We need 1,000 short upright shafts a year for the roll drive of a robot, each passing up to 7 N m from one belt stage to the next at about 1,100 rpm. Heights are from the middle of the second belt. A keyed steel pulley there has a 12 mm bore and is 19 mm long; it pulls sideways with 490 N. A 1 mm spacer and then a ball bearing, 12 mm bore and 6 mm wide, follow on each side, so the bearings' outer faces are at +16.5 and -16.5 mm. Above them sits a large aluminium pulley whose 4 mm web has its underside at +22 mm, a 12 mm bore and four M4 holes on an 11 mm radius. Its belt pulls with 170 N the opposite way. The shaft must also hold pulley and bearings together endwise. It runs dry, under a hood.

The weakest place is under the keyed pulley, where the keyway leaves about 9.5 mm of the 12 mm shaft. There 7 N m gives roughly 42 MPa in torsion, and 490 N between bearings 27 mm apart, with 170 N the opposite way 10.5 mm above the upper one, gives about 50 MPa in bending. C45 takes both without hardening, so the shaft is turned, with the keyway milled after.

One diameter of 12 mm serves both bearings and the small pulley, which slide on from below against a 15.5 mm shoulder that touches only the upper bearing's inner ring. The shaft ends 0.3 mm short of the lower bearing's face, so a washer and an M5 screw in its end clamp the whole stack.

A key 4 mm wide and 18 mm long drives the small pulley. The large one has too thin a web for a key, so it is centred on a short pilot and screwed to a 30 mm flange with four M4.

CAD program (build123d, mm):

```python
"""Idler shaft. The middle of the second belt is at z = 500, and +z is up."""

import math
from collections import namedtuple
from build123d import *

FLOAT = 0.3  # how far the shaft ends short of the lower bearing's outer face
SECOND_BELT_Z = 500
FIRST_BELT_Z = 524
PITCH = {3: 0.5, 4: 0.7, 5: 0.8, 6: 1, 8: 1.25, 12: 1, 16: 0.75, 22: 1.5}  # fine above M8
CLEAR = {3: 3.4, 4: 4.5, 5: 5.5, 6: 6.6, 8: 9}
UP = (0, 0, 1)
DOWN = (0, 0, -1)
FORE = (1, 0, 0)


def polar(r, angle):
    return r * math.cos(math.radians(angle)), r * math.sin(math.radians(angle))


def ring(r, count, z, start=0, x=0):
    return [(x + polar(r, start + 360 * k / count)[0], polar(r, start + 360 * k / count)[1], z) for k in range(count)]


def level(points, z):
    return [(p[0], p[1], z) for p in points]


def section(profile):
    """The half section of a round piece, from (diameter, z) corners; a third number chamfers that corner."""
    with BuildSketch(Plane.XZ) as sketch:
        Polygon(*[(d / 2, z) for d, z in chamfered(profile)], align=None)
    return sketch.sketch


def chamfered(profile):
    corners = []
    for k, (d, z, *size) in enumerate(profile):
        for other in (profile[k - 1], profile[(k + 1) % len(profile)]) if size else ():
            share = size[0] / math.hypot((other[0] - d) / 2, other[1] - z)
            corners.append((d + (other[0] - d) * share, z + (other[1] - z) * share))
        corners += [] if size else [(d, z)]
    return corners


def turned(profile):
    with BuildPart() as part:
        revolve(section(profile), Axis.Z)
    return part.part


Holes = namedtuple("Holes", "kind d depth at way")


def core_size(holes):
    """Diameter and full depth of what the drill leaves."""
    if holes.kind == "tap":
        return round(holes.d - PITCH[holes.d] + 0.001, 1), holes.depth + 2 * PITCH[holes.d]
    return (round(holes.d - 0.2, 1), holes.depth + 1) if holes.kind == "ream" else (holes.d, holes.depth)


def drilled(rows):
    """What the drills, taps and reamers take away."""
    cuts = []
    for holes in rows:
        d, depth = core_size(holes)
        point = 0 if holes.kind == "sink" else d / 2 * math.tan(math.radians(20))
        steps = [(d, holes.depth), (d, depth)] if d != holes.d else []
        cutter = turned([(0, 0), (holes.d, 0), (holes.d, holes.depth), *steps, (0, depth + point)]).solid()
        cuts += [cutter.moved(Location(Plane(p, z_dir=holes.way))) for p in holes.at]
    return cuts


def round_piece(profile, holes):
    with BuildPart() as part:
        revolve(section(profile), Axis.Z)
        add(drilled(holes.values()), mode=Mode.SUBTRACT)
    return part.part


FACE_5M = 8.5
IDLER_D = 12
IDLER_BOLT_R = 11
WEB = 2
KEY_W, KEY_DEPTH, KEY_L = 4, 2.5, 18  # DIN 6885 A, for shafts over 10 to 12
IDLER_WEB = Holes("drill", CLEAR[4], 2 * WEB + 1, ring(IDLER_BOLT_R, 4, WEB), DOWN)


def make_key():
    """It lies along z, and stands out along x."""
    with BuildPart() as part:
        with BuildSketch(Plane((0, 0, 0), x_dir=UP, z_dir=FORE)):
            SlotOverall(KEY_L, KEY_W)
        extrude(amount=KEY_W)
    return part.part


def in_shaft(d, z):
    """The place of a shaft's key, whose middle is at z."""
    return Pos(d / 2 - KEY_DEPTH, 0, z)


IDLER_BEARING = (IDLER_D, 24, 6)
IDLER_SPACER = (15.5, 1)
IDLER_LOW, IDLER_HIGH = (SECOND_BELT_Z + side * (FACE_5M + 1 + IDLER_SPACER[1] + IDLER_BEARING[2]) for side in (-1, 1))  # the bearings' outer faces
IDLER_FACE, IDLER_FLANGE_D, IDLER_END = FIRST_BELT_Z - WEB, 30, IDLER_LOW + FLOAT  # the end screw clamps both inner rings and the middle pulley against the shaft's shoulder
IDLER_SHAFT = [(0, IDLER_END), (IDLER_D, IDLER_END, 0.4), (IDLER_D, IDLER_HIGH), (IDLER_SPACER[0], IDLER_HIGH), (IDLER_SPACER[0], IDLER_HIGH + 1), (IDLER_FLANGE_D, IDLER_HIGH + 1, 0.3),
               (IDLER_FLANGE_D, IDLER_FACE, 0.3), (IDLER_D - 0.02, IDLER_FACE), (IDLER_D - 0.02, FIRST_BELT_Z + WEB, 0.5), (0, FIRST_BELT_Z + WEB)]
IDLER_SHAFT_HOLES = {"end": Holes("tap", 5, 10, [(0, 0, IDLER_END)], UP), "flange": Holes("tap", 4, 6, level(IDLER_WEB.at, IDLER_FACE), DOWN)}

with BuildPart() as part:
    add(round_piece(IDLER_SHAFT, IDLER_SHAFT_HOLES))
    add(make_key().moved(in_shaft(IDLER_D, SECOND_BELT_Z)), mode=Mode.SUBTRACT)

result = part.part
```
